- Fixed pivot for one planet gear in a wheel-hub gearbox.
- Datum: face of the carrier plate that holds it.
- Carrier: steel, 6 mm thick, with an 8.00 mm hole.
- Planet bearing: type 608, 8 mm bore, 7 mm wide, its near side 3 mm from the carrier. Only its inner ring, up to 12 mm in diameter, may be touched.
- Retainer on the far side of the bearing: DIN 6799 clip, size 6.
- A spinning rotor web passes 13 mm from the carrier face.
- Radial load: 290 N at peak torque, at the bearing's middle, 6.5 mm out; it reverses with the drive.
- Greased and enclosed. 2,400 needed each year.

The pin is a short cantilever: 290 N x 6.5 mm on an 8.03 mm section gives 37 MPa. That is low for 42CrMo4, so stiffness and fits decide the shape. It is turned from bar, and both seats are ground.

The shank is 8.03 mm, a press fit in the 6 mm carrier. A collar 3 mm long sets the bearing's distance from the plate and gives the press a firm stop. At 11 mm in diameter it touches only the inner ring. The journal is 8.005 mm, so the ring does not creep under the reversing load.

The clip groove, 6 mm in diameter and 0.8 mm wide, lies beyond the bearing, where the pin carries no bending. The tip ends 12.2 mm from the carrier, 0.8 mm short of the rotor web.

The part in CadQuery (millimetres):

```python
"""Planet pin."""

import cadquery as cq

LEAD_IN = 0.5
PLANET_BEARING_Z = 8
PIN_JOURNAL = 8.005
PIN_SHANK = 8.03
PIN_COLLAR = 11
PIN_GROOVE = (6, 0.8)
CARRIER_Z = 18
CARRIER_T = 6
BEARINGS = {"6202": (15, 35, 11), "6803": (17, 26, 5), "608": (8, 22, 7), "6005": (25, 47, 12)}


def turned(corners):
    """A section revolved about z; a corner is (diameter, z)."""
    return (
        cq.Workplane("XZ")
        .polyline([(d / 2, z) for d, z in corners])
        .close()
        .revolve(360, (0, 0), (0, 1))
    )


def pin_outline():
    """From the clip's end to the shank in the carrier; the collar's back is z = 0."""
    tip, collar = PLANET_BEARING_Z - CARRIER_Z - 2.2, PLANET_BEARING_Z + BEARINGS["608"][2] - CARRIER_Z
    return [(PIN_JOURNAL - 1, tip), (PIN_JOURNAL, tip + LEAD_IN), (PIN_JOURNAL, collar), (PIN_COLLAR, collar), (PIN_COLLAR, 0), (PIN_SHANK, 0), (PIN_SHANK, CARRIER_T - LEAD_IN), (PIN_SHANK - 1, CARRIER_T)]


bearing_end = PLANET_BEARING_Z - CARRIER_Z
outline = pin_outline()
pin = turned([(0, outline[0][1]), *outline, (0, CARRIER_T)])

# DIN 6799 size 6
groove = (
    cq.Workplane("XY", origin=(0, 0, bearing_end - PIN_GROOVE[1]))
    .circle(PIN_COLLAR / 2)
    .circle(PIN_GROOVE[0] / 2)
    .extrude(PIN_GROOVE[1])
)

result = pin.cut(groove)
```
